Job: carry a tilting camera in the nose of a small drone. Datum: on the floor plate under the tilt axis, x toward the tail, sizes in mm.

- Tilt axis: along y at z = 9.4.
- The camera, 14 wide with an M2 hole in each side on that axis, sits in a soft cradle 15.7 wide. The cradle's 6.3 eyes are to be stretched by 0.7 for friction.
- The camera is pushed into the cradle from the nose, without tools, and must not slide out.
- The cradle's flat rear is 6.5 behind the axis and reaches 6.2 above and below it. Stop it level and at 40 degrees nose up.
- Round ducts stand on both sides, axes at (3.9, ±38.3): radius 30 at the floor, 28.7 above z = 2.8, 29.8 above z = 16.4. Their screw bosses, 4 across, stand at (-8.5, ±11.3) and (14.0, ±10.4), below z = 4.3 and above z = 15.2.
- The floor has M2 clearance holes at (8.7, ±5.4), reached from below.
- Ceiling: z = 19.5.
- Crash load: 15 N sideways on one side, at the axis.

Build rate: 3,000 a year.

The sides must spring aside for the camera and survive a 15 N knock, so I mould the fork in nylon. Between the ducts there is room for two cheeks 1.3 mm thick, but not for screw heads outside them.

Each cheek carries a 7 mm trunnion, which stretches the cradle's eye by the required 0.7 mm. A cone, 0.5 mm long, on its end springs into the camera's side hole and stops the camera sliding out.

A buttress about 3 mm thick at the axis stiffens each cheek from behind. Its front face is upright below and leans back 40 degrees above, so it stops the cradle at both ends. I estimate about 60 MPa there under the knock, below dry nylon's yield but above that of moist nylon, so it needs a test.

The foot is 2 mm thick and 16.2 mm wide, to pass between the ducts. Two bosses take screws from below. The cheeks are drafted both ways from the trunnions' axis, so the mould needs no slides.

CAD program (build123d, mm):

```python
"""Camera fork. Two plain cheeks on a common foot, drafted both ways from the pivot. The origin lies under the pivot, on the lower plate."""

from math import radians, tan
from build123d import *

CARBON = 1
DRAFT = 0.6  # of moulded faces
HEAD_H = 1.3
PILOT = 1.6
BOSS_D = 4
BLIND_DEPTH = 4.8
CAGE_H = 19.5
FOOT_LAND = 0.8
FLARE_OUT_H = 2.8
LUG_T = 1.8
GRILLE_Z = HEAD_H
LOWER_Z = GRILLE_Z + LUG_T
CAGE_Z = LOWER_Z + CARBON


def both_sides(*points):
    return [(x, side * y) for x, y in points for side in (1, -1)]


CAMERA, TILT = 14, 40
PIVOT_X, PIVOT_Z = -36, 13.5  # the tilt axis in the whole drone's coordinates, which CAGE_Z and FORK_SCREW share; 6 mm of camera body behind it clears the floor
SLEEVE_STRETCH = 0.3
SLEEVE_T = 1
SLEEVE_IN = (CAMERA - SLEEVE_STRETCH) / 2
SLEEVE_OUT = SLEEVE_IN + SLEEVE_T
HEEL_X, HEEL_Z = 6.5, 6.2  # the cradle's sides end behind the camera in heels that meet the stops
TRUNNION_D = 7
TRUNNION_LEAD = 0.15
CONE_ROOT_D, CONE_TIP_D, CONE_L = 1.9, 0.5, 0.5  # a cone on each trunnion springs into the camera's M2 side hole
CHEEK_T, CHEEK_BACK, CHEEK_TOP, CHEEK_SHOULDER, CHEEK_SILL = 1.3, 10, 13, 2.5, 1.4
CHEEK_NOSE = [(1.4, CHEEK_TOP, 3), (-8.8, 18.8, 4.8), (-9, 7.6, 5), (-3.4, CHEEK_SILL, 3)]
STOP_Y, ROOT_BLEND = 6, 0.4  # a buttress behind the cradle carries each cheek, and is the stop at both ends
FORK_FOOT_T, FORK_FOOT_Y, FORK_FOOT_BACK = 2, 8.1, 12.6  # passes between the cages' feet
FORK_SCREW, FORK_BOSS_H = (-27.3, 5.4), 5.8


def outline(corners, plane=Plane.XY):
    """A polygon whose corners (x, y, radius) are rounded."""
    with BuildSketch(plane) as sketch:
        Polygon(*[corner[:2] for corner in corners], align=None)
        for x, y, *radius in corners:
            if radius:
                fillet(sketch.vertices().sort_by_distance((x, y, 0))[0], radius[0])
    face = sketch.sketch.face()
    return Sketch([face if face.normal_at().dot(plane.z_dir) > 0 else -face])


def fork_pilots():
    """The blind screw holes in the fork's foot."""
    with BuildPart() as pilots:
        with BuildSketch():
            with Locations(both_sides((FORK_SCREW[0] - PIVOT_X, FORK_SCREW[1]))):
                Circle(PILOT / 2 + 0.05)
        extrude(amount=BLIND_DEPTH, taper=DRAFT)
    return pilots.part


lean, pivot, high, outside = tan(radians(DRAFT)), PIVOT_Z - CAGE_Z, CAGE_H, SLEEVE_OUT + CHEEK_T
# The cradle's heels meet the buttress below its knee at no tilt, and above it at full tilt
knee = pivot - HEEL_X * tan(radians(TILT / 2))
root = HEEL_X + (pivot - HEEL_Z) * lean
stop = [(root, 0), (2 * CHEEK_BACK, 0), (2 * CHEEK_BACK, high), (HEEL_X + (high - knee) * tan(radians(TILT)), high), (root - knee * lean, knee)]
side = [(root, CHEEK_SILL), (root, 0), (CHEEK_BACK, 0), (CHEEK_BACK - CHEEK_TOP * lean, CHEEK_TOP, CHEEK_SHOULDER), *CHEEK_NOSE]
# The cheek's outside draws in at the bottom, along the flared foot of the cage
outer = [(FORK_FOOT_Y, 0), (FORK_FOOT_Y, FOOT_LAND), (outside - (pivot - FLARE_OUT_H) * lean, FLARE_OUT_H), (outside, pivot), (outside - (high - pivot) * lean, high)]
inner = [(SLEEVE_OUT + (high - pivot) * lean, high), (SLEEVE_OUT, pivot), (SLEEVE_OUT + pivot * lean, 0)]
boss_x, boss_y = FORK_SCREW[0] - PIVOT_X, FORK_SCREW[1]
with BuildPart() as fork:
    # Cheek, buttress and the blend between them, cut to the section and to the side view
    extrude(outline([(2 * outside, 0), (2 * outside, high), *inner], Plane.YZ), amount=2 * CHEEK_BACK, both=True)
    extrude(outline(stop, Plane.XZ), amount=-outside)
    extrude(outline(stop, Plane.XZ.offset(ROOT_BLEND - SLEEVE_OUT)), amount=-2 * ROOT_BLEND, taper=-45)
    extrude(outline([*outer, (STOP_Y + high * lean, high), (STOP_Y, 0)], Plane.YZ), amount=2 * CHEEK_BACK, both=True, mode=Mode.INTERSECT)
    extrude(outline(side, Plane.XZ), amount=2 * outside, both=True, mode=Mode.INTERSECT)
    # Foot and screw boss
    with BuildSketch():
        add(outline([(root, 0), (FORK_FOOT_BACK, 0), (FORK_FOOT_BACK, FORK_FOOT_Y, FORK_FOOT_T), (root, FORK_FOOT_Y)]))
    extrude(amount=FORK_FOOT_T)
    with BuildSketch():
        with Locations((boss_x, boss_y)):
            Circle(BOSS_D / 2)
    extrude(amount=FORK_BOSS_H, taper=DRAFT)
    add(fork_pilots(), mode=Mode.SUBTRACT)
    # Trunnion with its lead-in and its cone
    radius, face = TRUNNION_D / 2, CAMERA / 2
    with BuildSketch(Plane.XY.offset(pivot)):
        add(outline([(0, face - CONE_L), (CONE_TIP_D / 2, face - CONE_L), (CONE_ROOT_D / 2, face), (radius - TRUNNION_LEAD, face),
                     (radius, face + TRUNNION_LEAD), (radius, SLEEVE_OUT + CHEEK_T / 2), (0, SLEEVE_OUT + CHEEK_T / 2)]))
    revolve(axis=Axis((0, 0, pivot), (0, 1, 0)))
    mirror(about=Plane.XZ)

result = fork.part
```
